The right end of a belt guard is open, so that the guard can be drawn off sideways. Close it with a piece that stays behind on the frame.

With x forward, y left and z up from the floor under the wheel axis: the open end is at y -112 and spans z 65 to 146. The guard's back panel has its inner face at x 74, and the frame plate's rear face is at x 110. Behind the opening, a pulley's rim turns out to y -104. The plate offers two 4.5 mm holes at (y, z) = (-126, 100) and (-126, 124), reached with a screwdriver from the front only. A 12 mm rod leaves the plate at (-135, 144).

It only has to stop a finger or a loose cable. Dry indoor use; 1,000 pieces yearly.

With no real load, a simple angle of 1 mm DC01 steel is enough: laser cut, one bend, zinc plated. One leg lies flat on the frame plate. The other stands rearward at y -114 to -113, 1 mm outside the guard's open end, so the guard slides away without touching it.

This wall is 81 mm high, the full height of the opening, and reaches back to x 74, level with the guard's inner face. It stays about 9 mm from the pulley's rim.

Screws can only be turned from the front, so the flat leg has two 5.4 mm holes for pressed M4 nuts, and nobody has to hold a nut behind the plate. A notch in its upper corner leaves 2.5 mm round the rod. The free corners are rounded.

CAD program (CadQuery, mm):

```python
"""Guard end. An angle on the front plate, which shuts the belt guard's open end."""

import math
import cadquery as cq

NX = (-1, 0, 0)
PY = (0, 1, 0)
CLINCH_HOLE = {3: 4.2, 4: 5.4, 5: 6.4}
GUIDE_PIVOT = (-102, 130)
GUIDE_PIN = (12, 156)
GUIDE_ANGLE = math.degrees(math.atan2(GUIDE_PIN[1] - GUIDE_PIVOT[1], GUIDE_PIN[0] - GUIDE_PIVOT[0]))
GUIDE_SWING = 117.7
GUIDE_WAIST = 12
SHEET_T, SHEET_CORNER = 2, 4
FRONT_PLATE_X = 110
BUFFER_D = 20
BUFFER_REACH = 32
GUIDE_RAISED = GUIDE_ANGLE + GUIDE_SWING
RAISED = cq.Location((*GUIDE_PIVOT, 0), (0, 0, 1), GUIDE_RAISED)
TIES = [(RAISED * cq.Location((BUFFER_REACH, (GUIDE_WAIST + BUFFER_D) / 2, 0))).toTuple()[0][:2], (127, 138)]
GUARD_T = 1
GUARD_Z = (65, 146)
GUARD_END_Y, GUARD_END_SCREWS, GUARD_END_NOTCH = (-135, -115), [(-126, 100), (-126, 124)], 17
POST_L = 36


def flange(root, out, up, width, leg, corner=0, t=SHEET_T):
    """A square bend and its leg. root: the middle of the web's edge, on the face inside the bend; out: the way the web runs; up: the way the leg runs."""
    out, up = cq.Vector(*out), cq.Vector(*up)
    s = math.sqrt(0.5)
    bent = (
        cq.Workplane(cq.Plane(root, out, out.cross(up)))
        .moveTo(0, -t)
        .threePointArc((2 * t * s, t - 2 * t * s), (2 * t, t))
        .lineTo(2 * t, t + leg)
        .lineTo(t, t + leg)
        .lineTo(t, t)
        .threePointArc((t * s, t - t * s), (0, 0))
        .close()
        .extrude(width / 2, both=True)
    )
    if corner:
        bent = (
            bent.faces(cq.selectors.DirectionMinMaxSelector(up))
            .edges(cq.selectors.ParallelDirSelector(out))
            .fillet(corner)
        )
    return bent


t, middle, high = GUARD_T, sum(GUARD_Z) / 2, GUARD_Z[1] - GUARD_Z[0]
wall = flange((FRONT_PLATE_X - t, GUARD_END_Y[1], middle), PY, NX, high, POST_L - 2 * t, SHEET_CORNER, t)

plane = cq.Workplane("YZ", origin=(FRONT_PLATE_X - t, 0, 0))
notch = plane.pushPoints(TIES[:1]).rect(GUARD_END_NOTCH, GUARD_END_NOTCH).extrude(t)
screws = plane.pushPoints(GUARD_END_SCREWS).circle(CLINCH_HOLE[4] / 2).extrude(t)
ear = (
    plane.center(sum(GUARD_END_Y) / 2, middle)
    .rect(GUARD_END_Y[1] - GUARD_END_Y[0], high)
    .extrude(t)
    .cut(notch)
    .edges("|X")
    .filter(lambda corner: corner.Center().y < GUARD_END_Y[1] - 1)
    .fillet(SHEET_CORNER - t)
    .cut(screws)
)

result = ear.union(wall)
```
